Four foam balls on outriggers keep a small robot upright. Each hangs on a leg like this one, eight a year.

Measure out from the keel line and up from the keel. Two legs meet end to end at the keel line, above a level frame whose top is at 82.1 and which reaches 18 out. There they're joined by plates that reach 11 out and no higher than 95.5. The ball, 38 mm, is held against the leg's face by an M4 screw at 95.6 out, 39.8 up. In between, a mouth sweeps beneath, 70 high as far as 47 out and falling to 62 at 69.

A ball pushed right under lifts with 0.28 N. It stands to one side of the leg, its centre about 20 from the leg's middle plane. The leg gets splashed and its lower end is under water. Weight this high counts.

The leg has to rise over the sweeping mouth and come down to the ball, and an arc does both with no corner to crack. Its radius is 93 about a point 12 out and 1 below the keel. At 69 out its inner edge is still 68 high, 6 over the mouth.

It is flat, so I have it routed from 3 mm ABS, which takes cement at the joint and isn't harmed by water. A laser would melt the edge and give off hydrogen cyanide. The band is 7 wide. A sunk ball bends it at the joint's edge with 0.28 × 85 = 24 N mm, only 1 MPa, and lifts the tip about 0.3 mm. Standing 20 to one side, the ball also twists the leg with 0.28 × 20 = 5.6 N mm. That adds less than 1 MPa and swings the tip about 0.6 mm along the hull, which does no harm.

The inner 12 mm runs level, from 88.5 to 95.5, to butt against the other leg and give the plates a flat to hold. Just outside them a 5 mm foot stands on the frame and steadies the leg. At the ball the band widens to 8.4, which leaves 2.1 on each side of the 4.2 screw hole.

CAD program (build123d, mm):

```python
"""Leg. x out from the keel line, y up from the keel."""

from math import cos, radians, sin
from build123d import *

SHEET = 3  # ABS
THIN_SHEET = 2
M4_CLEAR = 4.2
HULL_H = 63.2
DECK_T = 1.5
SPACER_H, M3_NUT_H = 5, 2.4
LOWER_DECK_TOP = HULL_H + THIN_SHEET
DECK_Z = LOWER_DECK_TOP + SPACER_H + M3_NUT_H
DECK_TOP = DECK_Z + DECK_T
FRAME_POST_H = 6
FRAME_Z = DECK_TOP + FRAME_POST_H
FRAME_TOP = FRAME_Z + THIN_SHEET
LEG_R, LEG_W, LEG_CENTRE, LEG_ANGLE = 93, 7, (12, -1), 26
LEG_TIP_W, LEG_TIP_ANGLE, TAB_W = 8.4, 6, 5
CROWN = LEG_CENTRE[1] + LEG_R + LEG_W / 2


def polar(radius, angle, centre=(0, 0)):
    return centre[0] + radius * cos(radians(angle)), centre[1] + radius * sin(radians(angle))


FLOAT_Y, FLOAT_Z = polar(LEG_R, LEG_ANGLE, LEG_CENTRE)

def band(width, start, end):
    with BuildSketch() as arc:
        with BuildLine():
            edges = [CenterArc(LEG_CENTRE, LEG_R + way * width / 2, start, end - start) for way in (-1, 1)]
            Line(edges[0] @ 0, edges[1] @ 0)
            Line(edges[0] @ 1, edges[1] @ 1)
        make_face()
    return arc.sketch

shank, tip = band(LEG_W, LEG_ANGLE, 90), band(LEG_TIP_W, LEG_ANGLE, LEG_ANGLE + LEG_TIP_ANGLE)
with BuildPart() as leg:
    with BuildSketch():
        add([shank, tip])
        with Locations((0, CROWN)):
            Rectangle(LEG_CENTRE[0], LEG_W, align=(Align.MIN, Align.MAX))
        with Locations((LEG_CENTRE[0], FRAME_TOP)):
            Rectangle(TAB_W, CROWN - LEG_W / 2 - FRAME_TOP, align=(Align.MIN, Align.MIN))
        with Locations((FLOAT_Y, FLOAT_Z)):
            Circle(LEG_TIP_W / 2)
            Circle(M4_CLEAR / 2, mode=Mode.SUBTRACT)
    extrude(amount=SHEET)

result = leg.part
```
